Operators release a hinged arm by drawing its latch pin forwards with two gloved fingers. Please design the grip.

The datum is the arm's front face round the latch, which is flat for 5 mm to each side of the stem. The stem is a stainless dowel, 3 m6, that stands 6.5 mm out of the face when latched and comes out 3 mm further when drawn. A spring inside the arm pulls it back, and it must always return the full way, or the pin doesn't lock. Stem, pin and spring are put into the arm from behind, through a hole in this face that is only 3.1 mm wide, so the grip goes on last.

The pull reaches about 16 N, and no pull may exceed 20 N. There is free space in front, and 24 mm to each side. The grip meets acid and base vapour and is wiped with 70% ethanol. One per instrument, 200 instruments a year.

Two fingertips need an edge to pull on and a gap behind it. The knob is a disc, 10 mm across and 2.5 mm thick, on a neck of 5 mm. The disc's back stands 4 mm off the arm's face, and its rim gives the fingers 2.5 mm to hold. At 16 N that is at least 16 / 59 mm² = 0.27 MPa on the glove.

The neck ends 1 mm short of the face. If it touched, the knob would stop the stem before the spring had driven the pin home.

The bore goes right through, 2.98 mm across, and is pressed over the 3 mm dowel from the front after everything else is in the arm. All 5.5 mm of the knob's length sit on the stem, whose end finishes flush with the disc. The front edge has a 0.4 mm chamfer for the gloves' sake. The disc's back edge, on which the fingers pull with up to 16 N, could cut the gloves if it were sharp, so it is rounded to 0.3 mm. That leaves 2.2 mm of the fingers' 2.5 mm flat.

It is turned from 303 stainless bar in one go and passivated, since it is touched, wiped and exposed to vapour and has no coating to wear off.

The part in build123d (millimetres):

```python
"""Latch knob. Z points forwards along the stem, from the arm's pivot axis.

The arm's face round the latch lies at z = 21; BAR_OUT is the arm's raised front to either side of it.
"""

from build123d import *

BAR_OUT = 23
KNOB_D, KNOB_END = 10, 27.5
BACK_ROUND = 0.3  # on the disc's back edge, where the gloved fingers pull
KNOB_OUTSIDE = [(2.5, BAR_OUT - 1), (2.5, KNOB_END - 2.5), (KNOB_D / 2, KNOB_END - 2.5), (KNOB_D / 2, KNOB_END - 0.4), (KNOB_D / 2 - 0.4, KNOB_END)]
STEM_D = 2.98
profile = [(STEM_D / 2, KNOB_OUTSIDE[0][1]), *KNOB_OUTSIDE, (STEM_D / 2, KNOB_END)]

with BuildPart() as part:
    with BuildSketch(Plane.XZ):
        Polygon(*profile, align=None)
    revolve(axis=Axis.Z)
    rim = part.edges().filter_by(GeomType.CIRCLE).group_by(SortBy.RADIUS)[-1]
    fillet(rim.sort_by(Axis.Z)[0], BACK_ROUND)

result = part.part
```
